- Upper half of a mop robot's flat water tank. It closes the tray and hangs the tank under the robot.
- Datum: floor under the robot's centre, x to the rear.
- Tray: rim at z = 16.6, from x = 52 back to a 171 mm arc about x = 3. Water lies only within y = ±86. A finger recess, 68 mm wide and 12 mm deep, opens at the rear.
- Robot's underside: z = 19.
- Two rails, x = 58 to 102: webs at y = ±(111 to 113), with feet pointing outward, their tops at z = 16.4. A 0.9 mm bead stands on each web's inner face at x = 69.
- The tank slides off rearward at a pull of 10 to 20 N.
- Air enters through a soft ring, 10 mm outside, at (127, -81), hanging to z = 17.6. A 5 mm check valve must sit below it.
- A sensor looks for a 6 x 3 magnet at (107.5, -97).
- Filled at a tap through a 14 mm plugged opening; the plug must not get lost.

The plate is 2 mm of PC, which welds to its tray and makes durable spring fingers. It fills the space from the tray's rim to 0.4 mm under the robot.

All that pierces the plate for the rails lies outside y = ±86, where there is no water. Each rail runs in a slit, and beside it a finger 3 mm wide, stiffened by a rib, carries a detent. The bead pushes it aside by 0.7 mm, a strain of about 0.5%. The 39° ramp then lets go at an estimated 15 N for both.

At the rear the plate spans the tray's recess and turns down in a 3.5 mm lip for the fingers.

The filler is sunk 1.8 mm so that its plug clears the robot, with a dish under the plug's tab and a blind hole for its tether. A channel 11 mm wide and 1.8 mm deep joins the filler's recess to the dish, because the tab is 10 mm wide and the two alone would meet in a neck of only 6.2 mm. The edges of the tab, 1.5 mm thick, would ride up on the plate there and reach z = 20.1, which is 1.1 mm too high for the robot. In the channel the tab's top lies at z = 18.3, 0.7 mm under the robot. The air port squeezes the soft ring by 1 mm, and a ramp on the front edge leads the plate under it. Tongues beside the water walls place the weld.

The model, in build123d:

```python
"""Tank top."""

import math
from functools import cache
from build123d import *

def polar(radius, angle, centre=(0, 0)):
    return (centre[0] + radius * math.cos(math.radians(angle)), centre[1] + radius * math.sin(math.radians(angle)))


SIDES = LEFT, RIGHT = -1, 1
WALL = 2
RIB = 1.6
DRAFT = 0.6
PLAY = 0.3
BODY_R = 170
TANK_R, TANK_SHIFT, TANK_X, TANK_CORNER, TANK_Z = 171, 3, 52, 12, (3, 18.6)
GRIP_W, GRIP_DEPTH = 68, 12
GRIP_LIP = 3.5  # fingers hook behind it
WATER_HALF = 86  # the walled room that holds 210 ml
RAIL_Y = 112
RAIL_X = (58, 102)
RAIL_BEAD_X = 69
RAIL_BEAD = 0.9
LATCH_X = (61, 92)
LATCH_W = 3
LATCH_RIB = 4
FILLER, FILLER_D, FILLER_DISH, FILLER_SUNK = (120, 40), 14, 22, 1.8
PLUG_TAB, TAB_DISH, TETHER_L, TETHER_STUD = (17, 10), (18, 5), 24, 3.6  # the tab's reach and width, the dish's diameter and depth
AIR_PORT = (127, -81)
VALVE_GRIP = 0.3
CHECK_VALVE = (5, 6)
TANK_MAGNET, MAGNET_D, MAGNET_H = (107.5, -97), 6, 3


def rect(x0, x1, y0, y1, corner=0):
    with BuildSketch() as outline:
        with Locations(((x0 + x1) / 2, (y0 + y1) / 2)):
            Rectangle(abs(x1 - x0), abs(y1 - y0))
        if corner:
            fillet(outline.vertices(), corner)
    return outline.sketch


def disc(at, d):
    with BuildSketch() as outline:
        with Locations(at):
            Circle(d / 2)
    return outline.sketch


def polygon(points, corner=0):
    anticlockwise = sum(a[0] * b[1] - a[1] * b[0] for a, b in zip(points, points[1:] + points[:1])) > 0
    with BuildSketch() as outline:
        with BuildLine():
            Polyline(*(points if anticlockwise else points[::-1]), close=True)
        make_face()
        if corner:
            fillet(outline.vertices(), corner)
    return outline.sketch


def belt_line(circles, inset=0):
    """The outline that a taut band makes round circles (centre, radius), listed anticlockwise."""
    circles = [(centre, r - inset) for centre, r in circles]
    ways = [math.degrees(math.atan2(b[1] - a[1], b[0] - a[0]) - math.acos((ra - rb) / math.dist(a, b))) for (a, ra), (b, rb) in zip(circles, circles[1:] + circles[:1])]
    with BuildSketch() as outline:
        with BuildLine():
            for k, (centre, r) in enumerate(circles):
                after, r_after = circles[(k + 1) % len(circles)]
                CenterArc(centre, r, ways[k - 1], (ways[k] - ways[k - 1]) % 360)
                Line(polar(r, ways[k], centre), polar(r_after, ways[k], after))
        make_face()
    return outline.sketch


def slot(a, b, width):
    return belt_line([(a, width / 2), (b, width / 2)])


def drafted(outline, z0, z1, draft=DRAFT, plane=Plane.XY):
    """A solid that has the outline at z0 and narrows toward z1."""
    face = outline.face()
    face = face if face.normal_at().Z > 0 else -face
    solid = Solid.extrude_taper(face, (0, 0, abs(z1 - z0)), draft) if draft else Solid.extrude(face, (0, 0, abs(z1 - z0)))
    return (solid if z1 > z0 else solid.mirror(Plane.XY)).moved(plane.location * Pos(0, 0, z0))


def listed(outlines):
    return outlines if isinstance(outlines, list) else [outlines]


def pad(outlines, z0, z1, draft=DRAFT, plane=Plane.XY):
    """Ribs, walls and plates that grow from z0 to z1."""
    add([drafted(outline, z0, z1, draft, plane) for outline in listed(outlines)])


def pocket(outlines, z0, z1, draft=DRAFT, plane=Plane.XY):
    """Pockets and windows with their mouth at z0."""
    add([drafted(outline, z0, z1, draft, plane) for outline in listed(outlines)], mode=Mode.SUBTRACT)


def bosses(points, d, z0, z1, draft=DRAFT, plane=Plane.XY):
    pad([disc(at, d) for at in points], z0, z1, draft, plane)


def holes(points, d, z0, z1, draft=0, plane=Plane.XY):
    pocket([disc(at, d) for at in points], z0, z1, draft, plane)


def tank_outline(inset=0, grip=False):
    with BuildSketch() as outline:
        add(disc((TANK_SHIFT, 0), 2 * (TANK_R - inset)))
        add(rect(TANK_X + inset, 2 * BODY_R, -BODY_R, BODY_R), mode=Mode.INTERSECT)
        fillet(outline.vertices().group_by(Axis.X)[0], TANK_CORNER - inset)
        if grip:
            add(rect(TANK_SHIFT + TANK_R - GRIP_DEPTH - inset, 2 * BODY_R, -GRIP_W / 2 - inset, GRIP_W / 2 + inset, 3 + inset), mode=Mode.SUBTRACT)
    return outline.sketch


@cache
def make_tank_top():
    under, top = TANK_Z[1] - WALL, TANK_Z[1]
    inner = RAIL_Y - 1 - PLAY - RAIL_BEAD
    with BuildPart() as cover:
        pad(tank_outline(), under, top, 0)
        chamfer(cover.edges().group_by(Axis.Z)[-1], 0.6)
        pocket(polygon([(TANK_X - 1, top - 1.5), (TANK_X + 4, top), (TANK_X - 1, top)]), -AIR_PORT[1] - 8, -AIR_PORT[1] + 8, 0, Plane.XZ)  # leads under the air port's gasket
        pad([rect(TANK_X + 8, 135, side * (WATER_HALF - PLAY - 1.2), side * (WATER_HALF - 0.1)) for side in SIDES], under, under - 1.5, 0)  # tongues that locate the weld
        for side in SIDES:  # slit for the rail, with a sprung finger beside it
            pocket(polygon([(x, side * y) for x, y in [(TANK_X - 1, inner - 2), (TANK_X + 5, inner), (RAIL_X[1] + 0.1, inner), (RAIL_X[1] + 0.1, RAIL_Y + 1 + PLAY), (TANK_X + 5, RAIL_Y + 1 + PLAY), (TANK_X - 1, RAIL_Y + 3)]]), top, under, 0)
            pocket([rect(LATCH_X[0] - 1.5, LATCH_X[1], side * (inner - LATCH_W - 2), side * (inner - LATCH_W)), rect(LATCH_X[0] - 1.5, LATCH_X[0], side * (inner - LATCH_W - 1), side * (inner + 1))], top, under, 0)
            pad(rect(LATCH_X[0] + 0.1, LATCH_X[1] + 6, side * (inner - LATCH_W + 0.1), side * (inner - 0.1)), under, under - LATCH_RIB)
            barb = [(-6.4, -0.1), (-0.05, -0.1), (-1.4, 1), (-2.4, 1)]  # a detent: its ramp of 39 degrees lets go at a pull of 15 N on the tank
            pad(polygon([(RAIL_BEAD_X + x, side * (inner + y)) for x, y in barb]), under, top, 0)
        with BuildSketch(mode=Mode.PRIVATE) as lip:
            add(tank_outline(1))
            add(tank_outline(1 + RIB), mode=Mode.SUBTRACT)
            add(rect(BODY_R - GRIP_DEPTH, 2 * BODY_R, 1 - GRIP_W / 2, GRIP_W / 2 - 1), mode=Mode.INTERSECT)
        pad(lip.sketch, under, under - GRIP_LIP)
        # The plug lies sunk, with a finger dish under its tab and a blind hole for its tether
        x, y = FILLER
        dish, stud, seat = (x + PLUG_TAB[0] + 2, y), (x - TETHER_L, y), top - FILLER_SUNK
        pad([disc(FILLER, FILLER_DISH + 4), slot(stud, FILLER, 12)], under, under - FILLER_SUNK)
        bosses([dish], TAB_DISH[0] + 2 * RIB, under, top - TAB_DISH[1] - RIB)
        bosses([stud], TETHER_STUD + 2 * RIB, under, seat - 4 - RIB)
        pocket([disc(FILLER, FILLER_DISH), slot(stud, FILLER, 8), slot(FILLER, dish, PLUG_TAB[1] + 1)], top, seat, 0)  # the last lets the tab lie down between recess and dish
        holes([dish], TAB_DISH[0], top, top - TAB_DISH[1], DRAFT)
        holes([stud], TETHER_STUD, seat, seat - 4, DRAFT)
        holes([FILLER], FILLER_D, top, under - FILLER_SUNK, DRAFT)
        bosses([AIR_PORT], CHECK_VALVE[0] + 2.6, under, under - 2)
        holes([AIR_PORT], CHECK_VALVE[0] - VALVE_GRIP, under - 2, under)
        holes([AIR_PORT], 2, top, under)
        bosses([TANK_MAGNET], MAGNET_D + 3, under, under - MAGNET_H)
        holes([TANK_MAGNET], MAGNET_D + 0.2, under - MAGNET_H, under)
    return cover.part


result = make_tank_top()
```
